Work table for a benchtop engraving mill. Datum: centre of its top face, x along its 200 mm travel, rearward positive, y across.

The cutter covers x −108 to +92 and y ±150, and all of that must lie on the table. Room is x ±113, y ±200.

It stands on two steel bars, 6.35 mm thick and 110 long, at y ±72. Their tops are 13.5 mm below the datum and tapped M4 at x ±50. The table must not shift sideways on them.

Work is held by M5 screws of 12, 16 or 20 mm length in square nuts (8 x 8 x 2.7) or tapped strips (10 x 3), which slide under the surface. A vise needs two rows of them 50 mm apart. Fences are screwed to the left and rear edges with M4 screws at ±53, 4.5 mm below the top.

Load: 5 kg of work and 20 N from the cutter, among chips and cutting oil. 300 a year.

A plate of 220 x 320 x 15 mm covers the cutter's field and stays inside the room. Nuts that slide under the surface mean T-slots, so it is milled, from 6061-T6, and black anodised against oil and scratches.

Four slots run across at a 50 mm pitch, which suits the vise. Under a 3 mm lip the nut space is 10.5 mm wide and 4.5 mm high, enough for both nuts and strips. The 5.6 mm neck goes on below it to a depth of 11.5 mm. Without that, a screw a little too long would bottom before it clamped.

Two grooves 1.5 mm deep fit over the bars and take the sideways push. Where they cross the slots, 2 mm of floor remains. The four M4 heads are sunk 5.5 mm, midway between slots, so flat work lies clear of them. The fence threads miss the slots too.

CAD program (FreeCAD, mm):

```python
"""Table. The origin is the centre of its underside; the brief's datum, the centre of the top face, is at z = 15."""

import FreeCAD as App
import Part
from FreeCAD import Vector

RISER_T = 6.35
PITCH = {2: 0.4, 3: 0.5, 4: 0.7, 5: 0.8, 6: 1.0}
CLEAR = {3: 3.4, 4: 4.5, 5: 5.5}
CBORE_D, CBORE_H = 8, 4.5  # for M4 cap screws
REAR = Vector(1, 0, 0)
LEFT = Vector(0, 1, 0)
UP = Vector(0, 0, 1)
BOTH = (-1, 1)
SLOT_Y = 72
TABLE_SIZE = (220, 320, 15)
RISER_SEAT = 1.5
RISER_HIGH_X = 50
T_SLOTS, T_NECK, T_LIP, T_WIDE, T_DEEP = (-75, -25, 25, 75), 5.6, 3, 10.5, 7.5  # for M5 square nuts, DIN 562, and the tapped strips
T_RELIEF = 11.5  # the neck goes on below the nut, so screws of 12, 16 and 20 clamp all work up to 11 thick
FENCE_DOWN = 4.5  # M4 holes in the left and rear edges take the angle strips, which stand 3 proud as fences
ANGLE_HOLE_Y = 53


def drill(point, normal, d, depth):
    """A hole's solid, going into the work from point; normal points out of the work."""
    return Part.makeCylinder(d / 2, depth, point, normal * -1)


def tap(point, normal, size, depth):
    """A blind thread, with its core hole two pitches deeper."""
    thread = drill(point, normal, size, depth)
    return thread.fuse(drill(point, normal, size - PITCH[size], depth + 2 * PITCH[size]))


def counterbore(point, normal, depth, head=CBORE_H):
    """For an M4 cap screw."""
    return drill(point, normal, CLEAR[4], depth).fuse(drill(point, normal, CBORE_D, head))


def brick(xs, ys, zs):
    return Part.makeBox(xs[1] - xs[0], ys[1] - ys[0], zs[1] - zs[0], Vector(xs[0], ys[0], zs[0]))


TABLE_SCREWS = [(a * RISER_HIGH_X, b * SLOT_Y) for b in BOTH for a in BOTH]

long, wide, thick = TABLE_SIZE
table = brick((-long / 2, long / 2), (-wide / 2, wide / 2), (0, thick))
table = table.makeFillet(3, [e for e in table.Edges if e.BoundBox.ZLength > thick / 2])

for x in T_SLOTS:
    table = table.cut(brick((x - T_NECK / 2, x + T_NECK / 2), (-wide / 2, wide / 2), (thick - T_RELIEF, thick)))
    table = table.cut(brick((x - T_WIDE / 2, x + T_WIDE / 2), (-wide / 2, wide / 2), (thick - T_DEEP, thick - T_LIP)))
for s in BOTH:
    table = table.cut(brick((-long / 2, long / 2), (s * SLOT_Y - RISER_T / 2 - 0.05, s * SLOT_Y + RISER_T / 2 + 0.05), (0, RISER_SEAT)))
for x, y in TABLE_SCREWS:
    table = table.cut(counterbore(Vector(x, y, thick), UP, thick, head=5.5))
for s in BOTH:
    table = table.cut(tap(Vector(s * ANGLE_HOLE_Y, wide / 2, thick - FENCE_DOWN), LEFT, 4, 8))
for s in BOTH:
    table = table.cut(tap(Vector(long / 2, s * ANGLE_HOLE_Y, thick - FENCE_DOWN), REAR, 4, 8))

result = table.removeSplitter()
Part.show(result)
```
